A drone's flight controller sits over a round hatch in the upper deck, and this part carries it and closes the hatch.

- Datum: hatch centre. The hatch is 130 mm in diameter, in a flat deck.
- Four M3 screws enter threaded posts under the deck at (±27.2, ±65.6) mm.
- The controller is 44 × 68 mm, weighs 50 g and stands on four 14 mm square stick-on dampers at (±14, ±26) mm.
- Leads come up on all four sides of the controller. Each group passes an oval rubber grommet made for a 40 × 14 mm slot in 2 mm sheet, with a lip 1.5 mm wide that must hang inside the hatch.
- A live 44.4 V circuit board lies 23 mm below.
- It comes out whenever that board is serviced.
- 100 are needed a year.

A 50 g controller is hardly a load, so insulation and the grommets decide the sheet. Phenolic laminate doesn't conduct, which suits a cover that is lifted out over a live board. The grommets ask for 2 mm. Routing cuts the outline, slots and holes from flat panel without tooling.

The shape is an octagon 150 mm across its flats, so it laps the hatch's edge by at least 10 mm. Four of its corners point at the screws and give them material: at 71 mm from the centre they lie outside the hatch and clamp the tray onto the deck.

The slots lie crosswise on a 54 mm radius. There the grommet's lip reaches 64 mm from the centre, just inside the hatch's 65 mm, and the slot's inner edge at 47 mm stays clear of the controller, whose longer half is 34 mm.

The model, in build123d:

```python
"""Avionics tray."""

import math
from build123d import *

CLEAR = {2.5: 2.9, 3: 3.4, 4: 4.5}
PLATE_T = 2
TRAY_FLATS = 150
TRAY_SCREW_R = 71
CABLE_SLOT, CABLE_SLOT_R = (40, 14), 54


def polar(r, angle):
    return r * math.cos(math.radians(angle)), r * math.sin(math.radians(angle))


def corners(x, y):
    return [(a * x, b * y) for a in (-1, 1) for b in (-1, 1)]


TRAY_SPACERS = corners(*polar(TRAY_SCREW_R, 67.5))


def octagon(flats, corner):
    with BuildSketch() as sketch:
        RegularPolygon(flats / 2, 8, major_radius=False, rotation=22.5)
        fillet(sketch.vertices(), corner)
    return sketch.sketch


def tray_sketch():
    with BuildSketch() as sketch:
        add(octagon(TRAY_FLATS, 8))
        with Locations(*TRAY_SPACERS):
            Circle(CLEAR[3] / 2, mode=Mode.SUBTRACT)
        with PolarLocations(CABLE_SLOT_R, 4):
            SlotOverall(*CABLE_SLOT, rotation=90, mode=Mode.SUBTRACT)
    return sketch.sketch


sketch = tray_sketch()
thickness = PLATE_T

with BuildPart() as part:
    extrude(sketch, thickness)

result = part.part
```
